- Makes an angle sensor's shaft follow a servo's output gear. Any play here becomes an error in the lever's position.
- Sensor shaft: plastic, 3.5 mm, with two flats 2.0 mm apart along its last 2.0 mm. It enters from below, unseen, when the gear is set down over it, and must be able to slide lengthwise.
- Pocket in the steel gear, open below: 6.4 mm round with two flats 5.0 mm apart, 2.0 mm deep. Datum: its mouth.
- The shaft's end reaches 1.8 mm into the pocket.
- Torque: only the sensor's own friction. It swings up to 90° each way, greased.
- One per servo, 100,000 a year.

A slot that slides on easily has play, and a tight one is hard to mould to size. I mould it wide, at 2.30 mm for 2.0 mm flats, and let four lengthwise crush ribs take up the room. They have pointed crests, are 0.2 mm high and wide, and stand two on each flat, 2.4 mm apart. The shaft flattens their crests to its own size as it enters.

A plain 2.01 mm slot, closed by a press of 0.03 mm, would grip the shaft by 0.02 mm at most, and only at nominal sizes. If the slot, the outside, the pocket and the shaft's flats each strayed by 0.02 mm the loose way, the press would be lost and 0.06 mm of play would be left, about 1° each way at the sensor. So the outside is 0.05 mm larger than the pocket across the flats, and the same scatter still leaves 0.01 mm of press. At the loosest the ribs still grip the shaft by 0.06 mm, and at the tightest over 0.08 mm of their height is left, so it doesn't jam.

Acetal is springy and slides well on plastic, so the shaft can still move lengthwise. A blade on the mould's core forms the slot, and four grooves along the blade form the ribs.

The ends are cut back to 5.4 mm overall in the 6.4 mm pocket. That leaves 0.5 mm at each end, where the gate's stub can stand without touching.

The thickness is 2.0 mm, the pocket's full depth. A 0.3 mm chamfer on the upper edge starts the press, and another round the slot's mouth guides the unseen shaft in. The ribs' lower ends slope, so the shaft doesn't catch on them.

CAD program (CadQuery, mm):

```python
"""Coupler."""

import cadquery as cq

LEAD_IN = 0.3
PRESS = 0.05  # interference in plastic; 0.02 of scatter on the outside and on the pocket still leaves 0.01
COUPLER_D, COUPLER_FLATS, COUPLER_T = 6.4, 5.0, 2.0
COUPLER_L = 5.4  # its ends stand back from the pocket's, which leaves room for the gate's vestige
COUPLER_SLIP = 0.3  # as moulded; the crush ribs take it up on the sensor shaft's flats
RIB_H, RIB_W, RIB_PITCH, RIB_ROOT = 0.2, 0.2, 2.4, 0.1  # crush ribs with pointed crests; the root is sunk into the slot's flat
POT_SHAFT_D = 3.5
POT_FLATS = 2


def double_d(diameter, flats):
    return (
        cq.Workplane("XY")
        .circle(diameter / 2)
        .extrude(COUPLER_T)
        .intersect(cq.Workplane("XY").rect(2 * diameter, flats).extrude(COUPLER_T))
    )


def crush_ribs():
    """Two on each of the slot's flats; their lower ends slope, so that the shaft doesn't catch on them."""
    wall = (POT_FLATS + COUPLER_SLIP) / 2
    crest, root = wall - RIB_H, wall + RIB_ROOT
    half = (root - crest) * RIB_W / RIB_H / 2
    slope = root + LEAD_IN
    ribs = cq.Workplane("XY")
    for x in (-RIB_PITCH / 2, RIB_PITCH / 2):
        ribs = ribs.polyline([(x, crest), (x + half, root), (x - half, root)]).close()
    ribs = ribs.extrude(COUPLER_T).cut(
        cq.Workplane("YZ")
        .polyline([(0, 0), (slope, 0), (0, slope)])
        .close()
        .extrude(COUPLER_D / 2, both=True)
    )
    return ribs.union(ribs.mirror("XZ"))


coupler = (
    double_d(COUPLER_D + PRESS, COUPLER_FLATS + PRESS)
    .intersect(cq.Workplane("XY").rect(COUPLER_L, COUPLER_D).extrude(COUPLER_T))
    .faces(">Z")
    .edges()
    .chamfer(LEAD_IN)
    .cut(double_d(POT_SHAFT_D + 0.1, POT_FLATS + COUPLER_SLIP))
)
slot_mouth = coupler.faces("<Z").val().innerWires()[0]
coupler = coupler.newObject(slot_mouth.Edges()).chamfer(LEAD_IN).union(crush_ribs())

result = coupler
```
